Between a seed tank's floor and the turning gate under it lies a seal. Grains up to 3 mm can be caught as the gate closes, and must neither jam it nor hold it open. Angles are about the gate's axis.

- The floor has four openings, radius 22 to 38 mm; the first runs from 19° to 63°, the others follow at 90° steps.
- The gate's windows are 36° wide. Open, the first lies from 27° to 63°; to close, it turns back by 45°, so grains are caught toward the 19° side.
- The gate's face runs 0.3 mm below the seal.
- A hub of 17.4 mm radius clamps the seal to the floor with three 2.9 mm screws at radius 14.5 mm, at 90°, 210° and 330°. A 22 mm motor passes through the middle.
- Pinion teeth come within 44 mm of the axis.

One per drone, 20 a year.

A caught grain needs an edge that gives way and then springs back. I make the seal from 0.5 mm silicone of 70 Shore A, soft enough to lift and firm enough to lie flat. It is cut by laser, so it needs no die.

Its four windows run from 27° to 63°, while the floor's openings start at 19°. The 8° between them is a free lip on the closing side, about 4 mm long at mid radius, with no floor above it. When the gate traps a grain there, the lip bends up into the floor's opening and lets the gate pass. On the other sides the floor backs the silicone.

The disc's radius is 41 mm. That covers 3 mm beyond the openings and stays clear of the pinion's teeth at 44 mm. The centre hole is 22.2 mm for the motor, and three 3.2 mm holes pass the hub's screws, which clamp the seal without adhesive.

The part in build123d (millimetres):

```python
"""Gate wiper. Soft foil between floor and shutter. It is each window's closing edge, and lifts over a grain that would jam the gate."""

import math
from build123d import *

CLEAR = {2.5: 2.9, 2.9: 3.2, 3: 3.4, 4: 4.5}  # clearance holes
GATE_TRAVEL, WINDOW_ANGLE, WINDOW_IN, WINDOW_OUT, WINDOW_ROUND = 45, 36, 22, 38, 3.2
WIPER_T = 0.5
WIPER_R = 41
HUB_SCREW_AT = [(14.5 * math.cos(math.radians(a)), 14.5 * math.sin(math.radians(a))) for a in (90, 210, 330)]
GEAR_MOTOR_D = 22


def polar(radius, angle, side=0):
    """x and y of a point at that radius along a direction, and side to the left of it."""
    c, s = math.cos(math.radians(angle)), math.sin(math.radians(angle))
    return radius * c - side * s, radius * s + side * c


def holes(points, d):
    """Round holes in the open sketch."""
    with Locations(*points):
        Circle(d / 2, mode=Mode.SUBTRACT)


def gate_window(angle=WINDOW_ANGLE):
    """One metering window, about +x."""
    with BuildSketch() as window:
        Circle(WINDOW_OUT)
        Circle(WINDOW_IN, mode=Mode.SUBTRACT)
        Polygon((0, 0), polar(2 * WINDOW_OUT, -angle / 2), polar(2 * WINDOW_OUT, angle / 2), align=None, mode=Mode.INTERSECT)
        fillet(window.vertices(), WINDOW_ROUND)
    return window.sketch


with BuildPart() as wiper:
    with BuildSketch():
        Circle(WIPER_R)
        with PolarLocations(0, 4, GATE_TRAVEL):
            add(gate_window(), mode=Mode.SUBTRACT)
        holes([(0, 0)], GEAR_MOTOR_D + 0.2)
        holes(HUB_SCREW_AT, CLEAR[2.9])
    extrude(amount=WIPER_T)

result = wiper.part
```
